Behind the arm of a tool changer sits a collar that fills the 16 mm between the arm's back and the shoulder of its 40 mm shaft, and passes on the stroke's 3,000 N; an M12 bolt in the shaft's end clamps arm and collar against the shoulder, which is 49 mm across its flat face. It must also be the rest for a flat yoke, 16 mm wide and 6 mm thick, which crosses 32 mm below the shaft's axis: at rest the yoke's rear face lies 12 mm behind the arm's back under 24 N of spring force, and from there it moves 6 mm up to the arm. A 10 mm rod runs backwards from the yoke's middle, parallel to the shaft, and outside a diameter of 107 mm the yoke's ends rise past the collar; we need 50 a year, for use among chips and coolant mist.

I turn this collar from C45 bar, 80 mm in diameter and 16 mm thick, and mill one step into it. The shaft's shoulder bears on a ring from 42 to 49 mm, so the stroke's force gives 3,000 N / 500 mm² = 6 MPa. The M12 bolt presses harder: in class 8.8 it is tightened to about 40,000 N, and both together give 43,000 N / 500 mm² = 86 MPa. C45 yields at about 300 MPa, so the ring holds. The 40 mm bore has a 1 mm chamfer on that side, which keeps it off the shoulder's inside corner.

The step is 12 mm deep: 6 mm for the yoke and 6 mm for its travel. It leaves a 4 mm floor, on which the yoke rests. Its wall stands 23 mm below the axis. That gives the yoke 1 mm of room and leaves 3 mm of steel beside the bore.

The rod passes through a 10.2 mm hole in the floor, which also keeps the step in line with the yoke while the arm is being clamped. This hole sets the outside diameter: it reaches 37.1 mm from the axis, and at 80 mm there are 2.9 mm left round it.

The model, in FreeCAD:

```python
"""Arm collar. z runs from the shaft's shoulder (0) to the arm's back (16), y up from the shaft's axis; YOKE_AT counts from the arm's back."""

import FreeCAD as App
import Part
from FreeCAD import Vector

SHAFT_SEAT = 40
COLLAR_D = 80
COLLAR_T = 16
LOCK_ROOM = 6
YOKE_W = 16
YOKE_T = 6
ROD_D = 10
ROD_OFF = 32
YOKE_AT = -LOCK_ROOM - YOKE_T
COLLAR_STEP = ROD_OFF - YOKE_W / 2 - 1
CHAMFER = 1


collar = Part.makeCylinder(COLLAR_D / 2, COLLAR_T)
collar = collar.cut(Part.makeCylinder(SHAFT_SEAT / 2, COLLAR_T))
collar = collar.cut(Part.makeCone(SHAFT_SEAT / 2 + CHAMFER, SHAFT_SEAT / 2, CHAMFER))

# the yoke rests on this step
step = Part.makeBox(
    COLLAR_D + 2,
    COLLAR_D / 2 - COLLAR_STEP + 1,
    -YOKE_AT + 1,
    Vector(-COLLAR_D / 2 - 1, -COLLAR_D / 2 - 1, COLLAR_T + YOKE_AT),
)
collar = collar.cut(step)
collar = collar.cut(Part.makeCylinder((ROD_D + 0.2) / 2, COLLAR_T, Vector(0, -ROD_OFF, 0)))

result = collar
Part.show(result)
```
